Front half of a breathing exerciser's clear body, split on an upright plane. Datum: x from the midline, y from the floor, in mm.

- Rear half: grooves 1 wide, 0.7 deep, round both chambers and between the ducts; pilot hole 3.04 at (37, 20), upright slot 3.04 wide at (37, 171).
- Piston: 49.8 diameter, 25 high, axis x 4.5, crown travelling y 35 to 148; room air below it. Moulded to ±0.12 on diameter, then sorted in steps of 0.03 and matched to the gauged bore of each lot of shells, for 0.2 to 0.23 of play. Scale: 11 mm per 500 mL.
- Float: 21 rim, 36 high, axis x −60, top travelling y 76 to 138. Free ring round it: 26 mm² at y 76, 80 at y 112. Air enters below, leaves above.
- Hose cuff: stock 19, taper 1:40, 21 deep, at (−33.5, 67). It draws the float's air, plus 18.6 mL/s from above the piston at 60 Pa. The hose's free cuff, 21.5 outside, parks in a notch at (−33.5, 177).
- Goal clip: rail 2.4 × 8.4, outer face x 43, y 32.5 to 164.5.
- Handle beyond the rail: 100 N clench.
- 500,000 a year, cheap.

Chambers, ducts, rail, handle and foot all go into one SAN moulding, clear and easy to weld. The tool opens straight to the front, so port, vents and scale lines lie in that direction and the handle is cored from the split. Walls are 1.8 mm.

A 0.8 mm tongue with a 0.3 mm melting ridge enters the rear half's groove, which traps the flash. Two 3 mm pins fit the hole and slot with 0.04 mm of play, so the half bores meet without a harmful step.

The bore is 50 mm, which leaves the piston 0.1 mm all round. Ledges hold it 1 mm off the floor so that the vents stay open. The flow tube widens from 21.8 to 23.8 mm over the float's zone, with guides 0.3 mm off its rim.

The port's floor opens to the float's duct. To the piston's duct it has only a 1.8 mm hole: 60 Pa drives air at 10 m/s, and 2.54 mm² × 0.73 passes 18.6 mL/s.

CAD program (CadQuery, mm):

```python
"""Front shell. The half with the hose port, the pilot pins, the tongue and the weld ridges."""

import cadquery as cq
import math

WIDTH, HEIGHT, CORNER_R = 156, 182, 18
WALL, WEB, RIB = 1.8, 2, 1.2  # WEB is one shell's share of the flat plate
DRAFT, FINE_DRAFT = 1, 0.6
FOOT_L, FOOT_DEEP, FOOT_H, FOOT_R = 159, 31, 9, 28
FOOT_TAPER, FOOT_EDGE_R, FOOT_PAD = 3, 2.5, 3
RELIEF_L, RELIEF_H = 74, 2.5
FLANGE_W, FLANGE_H = 1.5, 0.4  # a low step outside the weld round both chambers, on which the horn bears
NOTCH_AT, NOTCH_D, NOTCH_LIP_R = 177, 22, 1.5  # its lips are closer than the cuff is wide
CYL_X, BORE, DOME_AT = 4.5, 50, 151
BORE_EASE = 0.01  # wider at the dome, so that the piston never rises into a tighter place
WALL_EASE = 0.04  # the outside widens a little more, so that the melt runs from thick to thin
ZERO_AT, SCALE_STEP, SCALE_STEPS = 35, 11, 10  # 500 mL a step
TICK_L, TICK_ENDS, TICK_HEAVY, TICK_FINE, TICK_DEPTH = 28, (5.5, 8.5), 1.2, 0.6, 0.3
VENT_W, VENT_H, VENT_PITCH, VENT_AT = 9.5, 4, 16, 11.5  # they open under the resting piston
SHELF_X, SHELF_W, SHELF_DEEP, STROKE = 22, 5, 11.5, 113
TUBE_X, TUBE_FOOT_D, TUBE_HEAD_D = -60, 20.4, 24.4
REST_AT, FIN_H, FIN_TIP_DEEP = 40, 17, 3
FLOAT_TRAVEL = 62
ZONE_H, ZONE_W = 36, 8.5
ZONE_FOOT_D, ZONE_HEAD_D = 21.8, 23.8  # the bore widens fastest over the zone
GUIDE_T, GUIDE_GAP, INLET_D = 1, 0.3, 13
PORT_X, PORT_AT = -33.5, 67
DUCT_X, DUCT_DEEP, DUCT_FLOOR_AT = -41, 6, 57
FLOW_DUCT_W, VOLUME_DUCT_W, LAND = 8.4, 5.3, 2.6
CROSSING_AT, CROSSING_H = 149, 11
DOME_PASSAGE_AT = 153
ORIFICE_D, ORIFICE_OFFSET = 1.8, 6.6  # in the floor of the port, off its axis; its pin is sized at the tool's trials
SPIGOT_D, SPIGOT_L, SPIGOT_TAPER, PORT_BORE = 19, 18, 1 / 40, 16
SEAM_OFFSET, SEAM_DIP_R, KEY_AT, KEY_X, KEY_L = 3, 15.5, 177, 26, 13
TONGUE_W = 0.8
TONGUE_H = 0.7
RIDGE_W = 0.5
RIDGE_H = 0.3
PILOT_X = 37
PILOTS_AT = (20, 171)
PILOT_D = 3
PILOT_L = 1.8
HANDLE_X, HANDLE_DEEP, HANDLE_TOP_DEEP, HANDLE_BEND_AT, HANDLE_EDGE_R = 47, 10.5, 5.5, 162, 2
OPENING_X, OPENING_W, OPENING_AT, OPENING_H = 43, 23, 22, 153
GRIP_RIB_FRONT_AT = 111
RAIL_T, RAIL_DEEP, RAIL_FOOT_AT, RAIL_HEAD_AT = 2.4, 4.2, 32.5, 164.5
RAIL_STOP_W, RAIL_STOP_H, RAIL_STOP_DEEP = 4.5, 2, 6.2  # deep enough to meet the marker's jaws
PISTON_H = 25
FLOAT_H = 36
FLOAT_RIM_D = 21
FLOAT_FOOT_D = 17.6
FLOAT_FOOT_R = 2
TUBE_DOME_AT, FLOAT_TOP_AT, PISTON_AT = HEIGHT - CORNER_R, REST_AT + FLOAT_H, ZERO_AT - PISTON_H
DIVIDER_X = DUCT_X + WALL + FLOW_DUCT_W + LAND / 2
DUCT_END_X = DIVIDER_X + LAND / 2 + VOLUME_DUCT_W
TUBE_DOME, CYL_DOME = cq.Vector(TUBE_X, TUBE_DOME_AT), cq.Vector(CYL_X, DOME_AT)
TUBE_SEAM_R, CYL_SEAM_R = TUBE_HEAD_D / 2 + SEAM_OFFSET, BORE / 2 + SEAM_OFFSET
SPAN, NEAR, FAR = CYL_DOME - TUBE_DOME, TUBE_SEAM_R + SEAM_DIP_R, CYL_SEAM_R + SEAM_DIP_R
DIP_ANGLE = math.atan2(SPAN.y, SPAN.x) + math.acos((NEAR**2 + SPAN.Length**2 - FAR**2) / (2 * NEAR * SPAN.Length))
DIP = TUBE_DOME + cq.Vector(math.cos(DIP_ANGLE), math.sin(DIP_ANGLE)) * NEAR


def slope(angle):
    return math.tan(math.radians(angle))


def patch(x0, x1, y0, y1):
    """A rectangle between two x and two y."""
    return cq.Sketch().push([((x0 + x1) / 2, (y0 + y1) / 2)]).rect(x1 - x0, y1 - y0).reset()


def drafted(sketch, height, draft=DRAFT):
    """A sketch raised from the weld plane, with draft."""
    return cq.Workplane("XY").placeSketch(sketch).extrude(height, taper=draft)


def trim(body, origin, normal, x_dir=(1, 0, 0)):
    """Cut off what lies beyond a plane, on the side to which its normal points."""
    beyond = cq.Workplane(cq.Plane(origin, x_dir, normal)).rect(4 * HEIGHT, 4 * HEIGHT).extrude(HEIGHT)
    return body.cut(beyond)


def rib(x0, x1, y0, y1, root, tip=0):
    """A drafted block that stands from the depth root to the depth tip, where it has the given size."""
    grow = (root - tip) * slope(FINE_DRAFT)
    return (
        cq.Workplane("XY", origin=(0, 0, -root))
        .placeSketch(patch(x0 - grow, x1 + grow, y0 - grow, y1 + grow))
        .extrude(root - tip, taper=FINE_DRAFT)
        .mirror("XY")
    )


def chamber(x, *stations):
    """The front half of a round chamber through stations (diameter, height), domed over the last."""
    side = [(x + d / 2, at) for d, at in stations]
    r, dome_at = stations[-1][0] / 2, stations[-1][1]
    profile = (
        cq.Workplane("XY")
        .moveTo(x + r, dome_at)
        .threePointArc((x + r * math.sqrt(0.5), dome_at + r * math.sqrt(0.5)), (x, dome_at + r))
        .lineTo(x, side[0][1])
    )
    for point in side[:-1]:
        profile = profile.lineTo(*point)
    return profile.close().revolve(180, (x, 0), (x, -1))


def cylinder(grow=0):
    return chamber(CYL_X, (BORE + 2 * grow, FOOT_H - 1), (BORE + BORE_EASE + (2 * grow + WALL_EASE if grow else 0), DOME_AT))


def flow_tube(grow=0, zone=()):
    return chamber(TUBE_X, (TUBE_FOOT_D + 2 * grow, FOOT_H - 1), *zone, (TUBE_HEAD_D + 2 * grow, TUBE_DOME_AT))


def foot(inset=0):
    """The front half of the round-ended foot: its outside, or the room under it."""
    x, y, lean = FOOT_L / 2 - inset, FOOT_DEEP - inset, slope(FOOT_TAPER)
    corners = [(-x + y * lean, -y), (x - y * lean, -y), (x + y * lean, y), (-x - y * lean, y)]
    plan = cq.Sketch().polygon(corners + corners[:1]).vertices("<Y").fillet(FOOT_R - inset).reset()
    body = drafted(plan, FOOT_H + 1, FOOT_TAPER)
    body = trim(body, (0, 0, FOOT_H - inset), (0, -slope(FINE_DRAFT), 1))
    body = body.faces(">Z").edges().fillet(max(FOOT_EDGE_R - inset, WALL / 3))
    return trim(body, (0, 0, 0), (0, 1, 0)).rotate((0, 0, 0), (1, 0, 0), -90)


def opening_outline(grow=0):
    return (
        cq.Sketch()
        .push([(OPENING_X + OPENING_W / 2, OPENING_AT + OPENING_H / 2)])
        .slot(OPENING_H - OPENING_W, OPENING_W + 2 * grow, angle=90)
        .reset()
    )


def opening():
    """The opening for the fingers, narrowest at the weld."""
    return (
        cq.Workplane("XY", origin=(0, 0, -HANDLE_DEEP))
        .placeSketch(opening_outline(HANDLE_DEEP * slope(DRAFT)))
        .extrude(HANDLE_DEEP, taper=DRAFT)
        .mirror("XY")
    )


def handle_slope(inset=0):
    """The handle thins toward its top bar. The origin and the normal of that plane."""
    return (0, HANDLE_BEND_AT, HANDLE_DEEP - inset), (0, HANDLE_DEEP - HANDLE_TOP_DEEP, HEIGHT - HANDLE_BEND_AT)


def on_handle_rim(edge):
    at = edge.Center()
    return at.z > HANDLE_TOP_DEEP - 1 and at.x > 1 and at.y > FOOT_H and abs(at.y - HANDLE_BEND_AT) > 0.1


def handle():
    """The C-shaped handle, still solid."""
    outline = patch(0, WIDTH / 2, FOOT_H - 1, HEIGHT).vertices(">X and >Y").fillet(CORNER_R).reset()
    body = trim(drafted(outline, HANDLE_DEEP), *handle_slope()).cut(opening())
    body = body.edges().filter(on_handle_rim).fillet(HANDLE_EDGE_R)
    return trim(body, (HANDLE_X, 0, 0), (-1, 0, slope(DRAFT)), x_dir=(0, 1, 0))


def handle_hollow(rib_at):
    """The room in the handle, parted by a cross rib."""
    outline = (
        patch(HANDLE_X + WALL, WIDTH / 2 - WALL, FOOT_H, HEIGHT - WALL)
        .vertices(">X and >Y")
        .fillet(CORNER_R - WALL)
        .reset()
        .face(opening_outline(WALL), mode="s")
        .face(patch(HANDLE_X, WIDTH, rib_at - RIB / 2, rib_at + RIB / 2), mode="s")
    )
    return trim(drafted(outline, HANDLE_DEEP - WALL), *handle_slope(WALL))


def airways():
    """All the rooms that air passes, on one side of the weld."""
    left, fin_root = DUCT_X + WALL, TUBE_HEAD_D / 2
    air = cylinder().union(flow_tube(zone=[(ZONE_FOOT_D, FLOAT_TOP_AT), (ZONE_HEAD_D, FLOAT_TOP_AT + ZONE_H)]))
    air = trim(air, (0, FOOT_H, 0), (0, -1, slope(FINE_DRAFT)))
    # Ledges on which the piston rests, and shelves that stop it under the dome
    lean, stop_at = SHELF_DEEP * slope(FINE_DRAFT), ZERO_AT + STROKE
    for x in (CYL_X + SHELF_X, CYL_X - SHELF_X - SHELF_W):
        air = air.cut(rib(x, x + SHELF_W, FOOT_H - 1, PISTON_AT - lean, BORE / 2))
        air = air.cut(rib(x, x + SHELF_W, stop_at + lean, stop_at + lean + RIB, BORE / 2))
    # Fins under the float, and above it
    for at, way, reach in ((REST_AT, -1, FLOAT_FOOT_D / 2 - FLOAT_FOOT_R), (FLOAT_TOP_AT + FLOAT_TRAVEL, 1, FLOAT_RIM_D / 2)):
        sections = []
        for deep, thick, high in ((FIN_TIP_DEEP, RIB - 0.3, RIB), (fin_root, RIB, FIN_H)):
            edge = at + way * (reach - deep) * slope(FINE_DRAFT)
            sections.append(cq.Workplane("XY", origin=(TUBE_X, edge + way * high / 2, deep)).rect(thick, high).val())
        air = air.cut(cq.Workplane(obj=cq.Solid.makeLoft(sections)))
    # A rail and two flats keep the float's rim in the middle of the widening tube
    guide_r, low, high = FLOAT_RIM_D / 2 + GUIDE_GAP, FLOAT_TOP_AT - RIB, FLOAT_TOP_AT + FLOAT_TRAVEL + RIB
    air = air.cut(rib(TUBE_X - GUIDE_T / 2, TUBE_X + GUIDE_T / 2, low, high, fin_root, guide_r))
    for x in (TUBE_X + guide_r, TUBE_X - guide_r - WALL):
        air = air.cut(rib(x, x + WALL, low, high, fin_root))
    # The flow duct turns off into the head of the flow tube; the volume duct into the dome
    ducts = (
        patch(left, DUCT_END_X, DUCT_FLOOR_AT, CROSSING_AT + CROSSING_H)
        .face(patch(TUBE_X, left, CROSSING_AT, CROSSING_AT + CROSSING_H))
        .face(patch(DUCT_END_X, CYL_X, DOME_PASSAGE_AT, CROSSING_AT + CROSSING_H))
        .clean()
        .face(patch(DIVIDER_X - LAND / 2, DIVIDER_X + LAND / 2, FOOT_H, HEIGHT), mode="s")
        .push([(DIP.x, DIP.y)])
        .circle(SEAM_DIP_R + LAND, mode="s")
        .reset()
        .face(patch(left, DUCT_END_X, FOOT_H, DUCT_FLOOR_AT - LAND))  # cores out the web under the port
        .clean()
    )
    air = air.union(drafted(ducts, DUCT_DEEP - WALL))
    # The inlet, and a vent for the room under the port, open under the foot
    for x, d in ((TUBE_X, INLET_D), (PORT_X, DUCT_DEEP)):
        air = air.union(cq.Workplane("XZ", origin=(x, FOOT_H - WALL / 2, 0)).circle(d / 2).extrude(WALL, both=True))
    return trim(air, (0, 0, 0), (0, 0, -1))


def ticks():
    """The engraved lines of the volume scale, and the bracket that marks the float's zone."""
    left, right, zone_top = CYL_X - TICK_L / 2, CYL_X + TICK_L / 2, FLOAT_TOP_AT + ZONE_H
    heavy_at = [ZERO_AT + SCALE_STEP * (n + 1) for n in range(SCALE_STEPS)]
    lines = (
        cq.Sketch()
        .push([(left + TICK_ENDS[0] / 2, at) for at in heavy_at])
        .rect(TICK_ENDS[0], TICK_HEAVY)
        .reset()
        .push([(right - TICK_ENDS[1] / 2, at) for at in heavy_at])
        .rect(TICK_ENDS[1], TICK_HEAVY)
        .reset()
        .push([(CYL_X, ZERO_AT + SCALE_STEP * (n + 0.5)) for n in range(1, SCALE_STEPS)])
        .rect(TICK_L, TICK_FINE)
        .reset()
        .face(patch(TUBE_X - ZONE_W, TUBE_X, FLOAT_TOP_AT, zone_top))
        .face(patch(TUBE_X - ZONE_W + TICK_HEAVY, TUBE_X, FLOAT_TOP_AT + TICK_HEAVY, zone_top - TICK_HEAVY), mode="s")
    )
    return (
        cq.Workplane("XY", origin=(0, 0, DUCT_DEEP))
        .placeSketch(lines)
        .extrude(BORE / 2)
        .cut(cylinder(WALL - TICK_DEPTH))
        .cut(flow_tube(WALL - TICK_DEPTH))
    )


def straight(start, end):
    return cq.Workplane("XY").moveTo(*start).lineTo(*end).wire().val()


def chamber_seam(grow=0):
    """The line round both chambers, open at the foot."""
    tube_r, cyl_r, low = TUBE_SEAM_R + grow, CYL_SEAM_R + grow, FOOT_H - WALL / 3 - grow
    dip_start = TUBE_DOME + (DIP - TUBE_DOME) * (tube_r / NEAR)
    dip_end = CYL_DOME + (DIP - CYL_DOME) * (cyl_r / FAR)
    return (
        cq.Workplane("XY")
        .moveTo(TUBE_X - tube_r, low)
        .lineTo(TUBE_X - tube_r, TUBE_DOME_AT)
        .threePointArc((TUBE_X, TUBE_DOME_AT + tube_r), (dip_start.x, dip_start.y))
        .threePointArc((DIP.x, DIP.y - SEAM_DIP_R + grow), (dip_end.x, dip_end.y))
        .threePointArc((CYL_X, DOME_AT + cyl_r), (CYL_X + cyl_r, DOME_AT))
        .lineTo(CYL_X + cyl_r, low)
    )


def airway_seams():
    """The weld lines that seal the airways, and a short key beside the handle."""
    low = FOOT_H - WALL / 3
    tube_land, cyl_land, floor = DUCT_X - WEB, (DUCT_END_X + CYL_X - BORE / 2) / 2, DUCT_FLOOR_AT - LAND / 2
    return [
        chamber_seam().wire().val(),
        straight((tube_land, low), (tube_land, CROSSING_AT - WEB)),
        straight((cyl_land, low), (cyl_land, DOME_AT)),
        straight((DIVIDER_X, floor), (DIVIDER_X, DIP.y - SEAM_DIP_R + RIDGE_W)),
        straight((tube_land, floor), (cyl_land, floor)),
        straight((KEY_X, KEY_AT), (KEY_X + KEY_L, KEY_AT)),
    ]


def handle_seams():
    """The weld lines along the middle of the handle's walls."""
    x, top, low, inner = (WIDTH - WALL) / 2, HEIGHT - WALL / 2, FOOT_H - WALL / 2, OPENING_X + OPENING_W + WALL / 2
    r = CORNER_R - WALL / 2
    rim = cq.Workplane("XY").moveTo(x, FOOT_H).lineTo(x, top - r).tangentArcPoint((-r, r)).lineTo(HANDLE_X, top)
    return [
        rim.wire().val(),
        straight((inner, RAIL_FOOT_AT + WEB), (inner, HANDLE_BEND_AT)),
        straight((CYL_X + BORE / 2 + 2 * SEAM_OFFSET, low), (x, low)),
    ]


def beads(paths, half_section):
    """A symmetric section, given as (across, depth), run along weld lines."""
    section = half_section + [(-w, deep) for w, deep in reversed(half_section) if w]
    body = cq.Workplane("XY")
    for path in paths:
        along = path.tangentAt(0)
        start = cq.Plane(path.startPoint(), cq.Vector(0, 0, 1).cross(along), along)
        body = body.union(cq.Workplane(start).polyline(section).close().sweep(path, transition="transformed"))
    return body


def half_shell(air):
    """What the front and the rear shell have in common."""
    # Flat plate, with the notch that parks the hose
    lips = cq.selectors.BoxSelector((PORT_X - NOTCH_D / 2, HEIGHT - 1, -1), (PORT_X + NOTCH_D / 2, HEIGHT + 1, 1))
    plate = (
        patch(-WIDTH / 2, HANDLE_X + WALL / 2, FOOT_H - 1, HEIGHT)
        .vertices("<X and >Y")
        .fillet(CORNER_R)
        .reset()
        .push([(PORT_X, NOTCH_AT)])
        .circle(NOTCH_D / 2, mode="s")
        .reset()
        .clean()
        .vertices(lips)
        .fillet(NOTCH_LIP_R)
        .reset()
    )
    shell = drafted(plate, WEB)
    # Flange under the weld round both chambers
    shell = shell.union(chamber_seam(FLANGE_W).close().extrude(WEB + FLANGE_H, taper=DRAFT))
    # Rail, with a stop at each end
    shell = shell.union(drafted(patch(OPENING_X - RAIL_T, OPENING_X + 1, RAIL_FOOT_AT - 1, RAIL_HEAD_AT + 1), RAIL_DEEP))
    for at in (RAIL_FOOT_AT - RAIL_STOP_H, RAIL_HEAD_AT):
        stop = patch(OPENING_X - RAIL_STOP_W, OPENING_X + 2, at, at + RAIL_STOP_H)
        shell = shell.union(drafted(stop, RAIL_STOP_DEEP, FINE_DRAFT))
    shell = shell.cut(opening())
    # Raised web that holds the ducts
    web = (
        patch(DUCT_X, CYL_X, FOOT_H - 1, CROSSING_AT)
        .face(patch(TUBE_X, CYL_X, CROSSING_AT - WALL, CROSSING_AT + CROSSING_H + WALL))
        .clean()
        .push([(DIP.x, DIP.y)])
        .circle(SEAM_DIP_R + LAND - WALL, mode="s")
        .reset()
        .clean()
    )
    shell = shell.union(drafted(web, DUCT_DEEP))
    shell = shell.union(cylinder(WALL)).union(flow_tube(WALL)).union(handle()).union(foot())
    shell = shell.cut(air).cut(foot(WALL))
    shell = shell.cut(ticks())
    for x in (CYL_X - VENT_PITCH, CYL_X, CYL_X + VENT_PITCH):
        vent = rib(x - VENT_W / 2, x + VENT_W / 2, VENT_AT - VENT_H / 2, VENT_AT + VENT_H / 2, FOOT_DEEP, SHELF_DEEP + 1)
        shell = shell.cut(vent)
    # The skirt stands on its outer corners, and its relief lets air in under the foot
    half, lean = RELIEF_L / 2, RELIEF_H / slope(60)
    relief = (
        cq.Workplane("XY", origin=(0, 0, FOOT_DEEP - 2 * WALL))
        .polyline([(-half, 0), (half, 0), (half - lean, RELIEF_H), (-half + lean, RELIEF_H)])
        .close()
        .extrude(2 * WALL)
    )
    return trim(shell.cut(relief), (0, 0, FOOT_DEEP - FOOT_PAD), (0, -1, -slope(FINE_DRAFT)))


def port_bore():
    """The bore of the port. Its floor has a window to the flow duct, and the metering orifice to the volume duct."""
    length = WALL + SPIGOT_L
    bore = cq.Solid.makeCone(
        PORT_BORE / 2 - length * slope(FINE_DRAFT), PORT_BORE / 2, length, cq.Vector(PORT_X, PORT_AT, DUCT_DEEP - WALL)
    )
    floor = (
        patch(DIVIDER_X - LAND / 4, CYL_X, DUCT_FLOOR_AT, PORT_AT + PORT_BORE)
        .push([(PORT_X + ORIFICE_OFFSET, PORT_AT)])
        .circle(ORIFICE_D / 2, mode="s")
        .reset()
    )
    return cq.Workplane(obj=bore).cut(
        cq.Workplane("XY", origin=(0, 0, DUCT_DEEP - WALL)).placeSketch(floor).extrude(WALL)
    )


tip = DUCT_DEEP + SPIGOT_L
air = airways()
spigot = cq.Solid.makeCone((SPIGOT_D + tip * SPIGOT_TAPER) / 2, SPIGOT_D / 2, tip, cq.Vector(PORT_X, PORT_AT, 0))
shell = cq.Workplane(obj=spigot).faces(">Z").edges().chamfer(0.5)
shell = shell.cut(air).union(half_shell(air))
shell = shell.cut(port_bore()).cut(handle_hollow(GRIP_RIB_FRONT_AT))
pilots = cq.Workplane("XY").pushPoints([(PILOT_X, at) for at in PILOTS_AT]).circle(PILOT_D / 2).extrude(-PILOT_L)
shell = shell.union(pilots).edges("<Z").chamfer(0.4)
shell = shell.union(
    beads(airway_seams(), [(TONGUE_W / 2, 0), (TONGUE_W / 2, -TONGUE_H), (RIDGE_W / 2, -TONGUE_H), (0, -TONGUE_H - RIDGE_H)])
)
shell = shell.union(beads(handle_seams(), [(RIDGE_W / 2, 0), (0, -RIDGE_H)]))

result = shell
```
